- Holds a 3.1 g camera in a small drone, lets the pilot tilt it by hand from 10 to 35 degrees, keeps the angle in flight and softens vibration.
- Datum: the tilt axis, x backward along the line of sight.
- Camera body: 12.4 mm wide, 13.4 mm high, corners of 3 mm radius, from x = -2.3 to 3.2. A 10 mm barrel stands out in front; a 7 x 5 mm block and a cable stand out behind.
- Carried by two springy nylon tabs, 5 mm wide: inner faces 14.4 mm apart at the axis and 14.2 mm higher up, outer faces 16.4 mm apart, each with a 2.2 mm round hole on the axis.
- The roof lies 9 mm above the axis.
- A hard landing at 43 g loads the camera with 1.3 N.
- It has to go in after the tabs are made, without tools.
- 4,000 needed a year.

Fitting between finished tabs without tools calls for a part that can be squeezed, so this is a soft TPU collar, injection moulded in one piece with its pegs.

The wall is 0.95 mm round a 12.1 mm cavity, which makes the collar 14.0 mm wide. Empty, it is pinched until the pegs pass between the tabs. The camera then snaps in from behind and stiffens it. The cavity is 0.15 mm tight on every side. A 0.7 mm lip stops the camera in front, and a bead standing in 0.25 mm holds it behind; both leave the barrel and cable free.

The 2.1 mm pegs turn freely in the 2.2 mm holes. Outside the tabs they end in 1.8 mm squares, 2.5 mm over the corners, which catch behind the hole. Friction comes from two hubs, 4.8 mm across and 14.9 mm over their faces while the collar is empty. The camera spreads them to 15.2 mm, so each is pressed 0.4 mm by its tab.

The tab is 1.0 mm thick. Squares that started 8.25 mm from the middle would leave only 0.8 mm of round peg between hub and square, and their first 0.2 mm would jam in the hole. So the squares start 8.8 mm from the middle, and the round pegs reach out to meet them. That leaves 1.35 mm for the tab, with room for moulding tolerance and for its lean as the hub springs it out.

The model, in build123d:

```python
"""Camera cradle. A soft collar: the camera snaps in from behind, between a lip and a bead."""

import math
from build123d import *

TAB_IN = 7.1
TAB_OUT = 8.2
TAB_DRAFT = 0.15
CAMERA_W = 12.4
CAMERA_H = 13.4
CAMERA_R = 3
CAMERA_FRONT = -2.3
CAMERA_BACK = 3.2
CRADLE_WALL, CRADLE_LIP, CRADLE_BACK, CRADLE_GRIP, CRADLE_BEAD = 0.8, 0.7, 4, 0.15, 0.4
PEG_D, PEG_SQUARE, PEG_PLAY, PEG_END = 2.1, 1.8, 0.6, 9.5  # the pegs turn freely in the tabs' holes; the play keeps the squares clear of the tabs, which the hubs spring out
PEG_HUB_D, HUB_PRESS = 4.8, 0.25  # the tabs spring against two wide hubs, which keep the tilt by friction


def tangent(a, b):
    """The ends of the straight run from circle a to circle b (x, y, radius; a hollow has a negative radius)."""
    way = Vector(b[0] - a[0], b[1] - a[1])
    turn = math.atan2(way.Y, way.X) - math.acos((a[2] - b[2]) / way.length)
    return [Vector(x + r * math.cos(turn), y + r * math.sin(turn)) for x, y, r in (a, b)]


def belt(circles):
    """The face inside a line drawn anticlockwise round these circles."""
    runs = [tangent(a, b) for a, b in zip(circles, circles[1:] + circles[:1])]
    edges = []
    for before, (start, end), circle in zip(runs[-1:] + runs, runs, circles):
        if circle[2]:
            edges.append(Edge.make_tangent_arc(before[1], before[1] - before[0], start))
        edges.append(Edge.make_line(start, end))
    return Face(Wire(edges))


def rounded(corners):
    """The face inside a polygon whose corners (x, y, radius) are rounded."""
    points, circles = [Vector(x, y) for x, y, _ in corners], []
    for a, b, c, (_, _, r) in zip(points[-1:] + points, points, points[1:] + points[:1], corners):
        into, out = (b - a).normalized(), (c - b).normalized()
        centre = b + (out - into) * (r / abs(into.cross(out).Z)) if r else b
        circles.append((centre.X, centre.Y, math.copysign(r, into.cross(out).Z)))
    return belt(circles)


QUARTERS = [(1, 1), (-1, 1), (-1, -1), (1, -1)]


def camera_section(more):
    return rounded([(sy * (CAMERA_W / 2 + more), sz * (CAMERA_H / 2 + more), CAMERA_R + more) for sy, sz in QUARTERS])


front, tab = CAMERA_FRONT - CRADLE_LIP, TAB_IN + 2 / 3 * TAB_DRAFT
with BuildPart() as cradle:
    with BuildSketch(Plane.YZ.offset(front)):
        add(camera_section(CRADLE_WALL))
    extrude(amount=CRADLE_BACK - front)
    with Locations(Plane.XZ):
        Cylinder(PEG_HUB_D / 2, 2 * (tab + HUB_PRESS))
        Cylinder(PEG_D / 2, 2 * (TAB_OUT + PEG_PLAY) + 0.1)
    with Locations(*[(0, s * (PEG_END + TAB_OUT + PEG_PLAY) / 2) for s in (1, -1)]):
        Box(PEG_SQUARE, PEG_END - TAB_OUT - PEG_PLAY, PEG_SQUARE)
    with BuildSketch(Plane.YZ.offset(CAMERA_FRONT)):
        add(camera_section(-CRADLE_GRIP))
    extrude(amount=CAMERA_BACK - CAMERA_FRONT, mode=Mode.SUBTRACT)
    for x, inset in ((CAMERA_BACK, CRADLE_BEAD), (CRADLE_BACK, 0)):
        with BuildSketch(Plane.YZ.offset(x)):
            add(camera_section(-inset))
    loft(mode=Mode.SUBTRACT)
    with BuildSketch(Plane.YZ.offset(front)):
        add(camera_section(-CRADLE_LIP))
    extrude(amount=CRADLE_LIP, mode=Mode.SUBTRACT)

result = cradle.part
```
